The cutting blade of a bench plane, 3,000 a year, must interchange with the trade's 2 inch irons: 50.8 mm wide, 2 mm thick, 11 mm centre slot, 25 degree bevel, 58 to 62 HRC. It lies bevel down on a 45 degree bed and slides 3.5 mm down and 1 mm up; measured from its edge, the slot must pass a 6.4 mm clamp screw at 55.5 mm, a 7.9 mm chipbreaker screw at 75.5 mm, whose 16 mm head grips from below and has to come out through the iron, a 6 mm wide adjuster tip at 88 mm, a 10.6 mm squaring disc at 99 mm and a 5.2 mm rivet head at 107.5 mm. The edge meets up to 200 N, in dry workshops with regular honing.

O1 tool steel takes a fine edge and hardens in oil to 60 HRC, in the middle of the range. The blank is laser cut, hardened, and only then ground on its faces and bevel, so that the heat's distortion is ground away.

At 25 degrees on a 45 degree bed, the bevel clears the wood by 20 degrees.

The slot starts with a 17 mm hole centred 46 mm from the edge, which passes the 16 mm screw head and leaves 37.5 mm of solid steel for honing. In the 11 mm part, the same head grips 2.5 mm on each side. The rivet head needs the slot to about 114 mm when the iron is fed down; it runs on to 168 mm, so it still spans disc and rivet as honing shortens the blade. The blade is 185.5 mm long and narrows to 33 mm at its top.

CAD program (CadQuery, mm):

```python
"""Iron."""

from math import radians, tan
import cadquery as cq

IRON_T = 2
IRON_W, IRON_L, IRON_TAPER, TOP_W, BEVEL = 50.8, 185.5, 149, 33, 25
IRON_SLOT, IRON_SLOT_W, IRON_HOLE = (46, 168), 11, 17


iron = (
    cq.Workplane("XY")
    .polyline([
        (0, -IRON_W / 2),
        (IRON_TAPER, -IRON_W / 2),
        (IRON_L, -TOP_W / 2),
        (IRON_L, TOP_W / 2),
        (IRON_TAPER, IRON_W / 2),
        (0, IRON_W / 2),
    ])
    .close()
    .extrude(IRON_T)
    .edges("|Z")
    .filter(lambda e: abs(e.Center().x - IRON_TAPER) < 1)
    .fillet(10)
    .edges("|Z and >X")
    .fillet(1)
    .faces(">Z")
    .workplane(origin=(0, 0, 0))
    .pushPoints([(sum(IRON_SLOT) / 2, 0)])
    .slot2D(IRON_SLOT[1] - IRON_SLOT[0], IRON_SLOT_W)
    .cutThruAll()
    .pushPoints([(IRON_SLOT[0], 0)])  # passes the breaker screw's head
    .hole(IRON_HOLE)
)

bevel = (
    cq.Workplane("XZ")
    .polyline([(0, 0), (IRON_T / tan(radians(BEVEL)), 0), (0, IRON_T)])
    .close()
    .extrude(IRON_W, both=True)
)

result = iron.cut(bevel)
```
